- Spins two hinged flint arms over an abrasive ring. Datum: the rotor axis at the hub's shoulder, z up.
- Hub: shoulder 3.0 mm across, spigot 2.2 mm, rolled over afterwards.
- Arms: opposite each other, 5.2 mm wide, each rocking on an edge 2.8 mm from the axis at z 0.4. At rest they rise 7° outward.
- Each arm has two hanging hooks, 0.4 thick, inner faces 3.0 mm from its centre line. Their legs stand 1.4 to 3.2 mm outward of the rocking edge, and they swing within 3.45 mm of it. Arms are hooked in upright.
- Arms may lift 11° further, no more.
- Abrasive surface: z -1.75.
- Up to 2,400 rpm; each arm pulls outward with about 0.3 N.
- 50,000 a year.

A channel of 0.4 mm zinc-coated steel does it all in one stamping: floor to carry the arms, walls to reach over them. It is 14.4 mm long without its lugs, 8.4 mm wide and 4.8 mm high.

Four slots in the floor's edges take the hooks. Each runs from 3.15 to 6.3 mm from the axis, so a hook can swing through with 0.05 mm to spare. Its outer end then holds the arm against the 0.3 N pull. The slots run out through the bend, which leaves 5.5 mm of floor between them.

The walls end in four lugs, 2 mm high. They stay straight while the arms go in and are then bent 55° inward. Their lower edges, at 2.8 mm, stop each arm after 11° of lift.

The 2.24 mm hole fits the spigot closely for riveting.

CAD program (build123d, mm):

```python
"""Carrier. A channel with four slots for the arms' hooks; its corner lugs are closed over the arms."""

import math
from build123d import *

SLIP = 0.02
HUB_SPIGOT = 2.2
THIN, THIN_R = 0.4, 0.4
CARRIER_H = 4.8
CARRIER_L = 14.4
CARRIER_W = 8.4
LUG_H, LUG_L, LUG_TURN = 2, 2.2, 55
ARM_ROOT = 2.8
ARM_W = 5.2
HOOK_SWING = 3.45


def polar(length, angle):
    return Vector(length, 0).rotate(Axis.Z, angle)


def band(start, heading, moves, thickness):
    """The section of a bent strip. A move is a straight length, or (degrees to the left, radius of the middle)."""
    at, left, right = Vector(start), [], []
    for move in moves:
        if isinstance(move, tuple):
            angle, radius = move
            side = math.copysign(1, angle)
            centre = at + polar(radius, heading + 90 * side)
            for edges, off in ((left, -side), (right, side)):
                spots = [centre + polar(radius + off * thickness / 2, heading - 90 * side + angle * f) for f in (0, 0.5, 1)]
                edges.append(Edge.make_three_point_arc(*spots))
            heading += angle
            at = centre + polar(radius, heading - 90 * side)
        else:
            for edges, off in ((left, 90), (right, -90)):
                spot = at + polar(thickness / 2, heading + off)
                edges.append(Edge.make_line(spot, spot + polar(move, heading)))
            at += polar(move, heading)
    caps = [Edge.make_line(left[0] @ 0, right[0] @ 0), Edge.make_line(left[-1] @ 1, right[-1] @ 1)]
    return upright(Face(Wire(left + right + caps)))


def upright(face):
    return face if face.normal_at().Z > 0 else -face


ARM_SLOT = (ARM_ROOT + 0.35, ARM_ROOT + HOOK_SWING + 0.05)
ARM_SLOT_Y = ARM_W / 2 + THIN_R - 0.25
LUG_BEND = THIN_R + THIN / 2
LUG_FLAT = LUG_BEND * math.radians(LUG_TURN) + LUG_L
lugs_closed = True

wall, outer = (CARRIER_W - THIN) / 2, THIN_R + THIN
with BuildPart() as lug:
    with BuildSketch(Plane.XY.offset(CARRIER_H)):
        add(band((CARRIER_L / 2, wall), 0, [(-LUG_TURN, LUG_BEND), LUG_L] if lugs_closed else [LUG_FLAT], THIN))
    extrude(amount=-LUG_H)
    end = lug.faces().sort_by(Axis.X if not lugs_closed else Axis((0, 0, 0), polar(1, -LUG_TURN)))[-1]
    fillet(end.edges().sort_by(SortBy.LENGTH)[:2], 0.45 * LUG_H)
    mirror(about=Plane.YZ)
    mirror(about=Plane.XZ)
with BuildPart() as carrier:
    with BuildSketch(Plane.YZ):
        add(band((-wall, CARRIER_H), -90, [CARRIER_H - outer, (90, LUG_BEND), CARRIER_W - 2 * outer, (90, LUG_BEND), CARRIER_H - outer], THIN))
    extrude(amount=CARRIER_L / 2, both=True)
    add(lug.part)
    with BuildSketch():
        Circle(HUB_SPIGOT / 2 + SLIP)
        with GridLocations(sum(ARM_SLOT), 2 * ARM_SLOT_Y + 2, 2, 2):
            Rectangle(ARM_SLOT[1] - ARM_SLOT[0], 2)
    extrude(amount=outer, mode=Mode.SUBTRACT)

result = carrier.part
```
